Behind the guide vanes of a leaf blower, 0.17 m³/s of air flows at nearly 40 m/s round a motor, and this part must lead it on without a wake. Measured forward from its joint with the vane housing, that neighbour ends in a shell 94 mm across with a 90 mm bore, a 45 mm hub and seven axial vanes 2 mm thick, and has three evenly spaced lugs outside for 2.9 mm screws on a 51 mm radius, one of them in line with a vane. The motor, 38 mm across, sticks out 24 mm and needs cooling air fed into its front end; its three 2.6 mm leads, 3 mm apart, leave sideways at 2 mm, 30° clockwise, seen from the front, from the lug that is in line with a vane. From 53 mm on, the outlet duct begins, with a bore of 94.7 mm. The motor runs warm, and 60,000 sets are made a year.

The air leaves the hub's ring and would tear off behind the motor's blunt end, so I close the wake with a long tail cone, 111 mm from the joint to its tip. Seven 2 mm vanes continue those of the neighbour and carry the cone, so no extra struts stand in the stream.

The cone is hollow with a 1.9 mm wall, and its tip is open by 12 mm. Air at the higher pressure there can run back into the motor's front. The cone's wall begins only 18 mm from the joint, which leaves part of the motor's can bare to the stream.

It is one injection moulding in glass-filled PP, stiff when warm, and everything draws along the axis. The outer duct runs 59 mm and slips 6 mm into the outlet duct. A 3 mm flange takes the three screws, and a slot 9.4 mm wide lets the leads out.

CAD program (CadQuery, mm):

```python
"""Straightener. Its vanes continue the vane housing's and carry the tail cone, whose open tip feeds the motor's vents.
The joint with the vane housing lies at z = -81; forward is +z."""

import cadquery as cq

RIB_DRAFT = 0.55
JOINT = -81
DUCT_END = -22
CONE_START = -63
CONE_BEND = -45
CONE_TIP = 30
CONE_TIP_R = 8
HUB_R = 23
BORE_R = 44.65
DUCT_R = 47.5
FLANGE_R = 52
VANES = 7
VANE_T = 2
LUG_R = 51
LUG_W = 6.4
PLATE_T = 3
LEAD_ANGLE = 60


def turned(outline):
    """A profile of (radius, z) revolved about z."""
    return cq.Workplane("XZ").polyline(outline).close().revolve(360, (0, 0), (0, 1))


def lugs():
    return cq.Workplane("XY", origin=(0, 0, JOINT)).polarArray(LUG_R, 90, 360, 3)


def tail_cone(inset):
    r, bend = HUB_R - inset, CONE_BEND
    return (
        cq.Workplane("XZ")
        .moveTo(CONE_TIP_R - inset, CONE_TIP)
        .lineTo(0, CONE_TIP)
        .lineTo(0, JOINT)
        .lineTo(r, JOINT)
        .lineTo(r - 0.45, bend)
        .bezier([(r - 0.9, bend + 35), (CONE_TIP_R - inset, CONE_TIP)], includeCurrent=True)
        .close()
        .revolve(360, (0, 0), (0, 1))
    )


def lead_slot():
    return (
        cq.Workplane("XY", origin=(18, -4.7, JOINT))
        .box(36, 9.4, 4, centered=False)
        .rotate((0, 0, 0), (0, 0, 1), LEAD_ANGLE)
    )


def motor_window():
    """Between the vane housing's hub and the tail cone the motor's can lies bare in the air stream."""
    return turned([(0, JOINT), (HUB_R + 0.4, JOINT), (HUB_R + 0.1, CONE_START), (0, CONE_START)])


duct = turned([
    (BORE_R + 0.22, JOINT),
    (FLANGE_R, JOINT),
    (FLANGE_R, JOINT + PLATE_T),
    (DUCT_R + 0.2, JOINT + PLATE_T),
    (DUCT_R - 0.42, DUCT_END),
    (BORE_R + 0.8, DUCT_END),
])

vanes = (
    cq.Workplane("XY", origin=(0, 0, JOINT))
    .polarArray((HUB_R + BORE_R) / 2, 90, 360, VANES)
    .rect(BORE_R - HUB_R + 2.8, VANE_T)
    .extrude(CONE_BEND - 4 - JOINT, taper=RIB_DRAFT)
)

guide = (
    duct
    .union(tail_cone(0))
    .union(vanes)
    .cut(tail_cone(1.9))
    .cut(motor_window())
    .cut(lead_slot())
    .union(lugs().circle(LUG_W / 2 + 0.4).extrude(PLATE_T))
    .cut(lugs().circle(1.6).extrude(PLATE_T))
)

result = guide
```
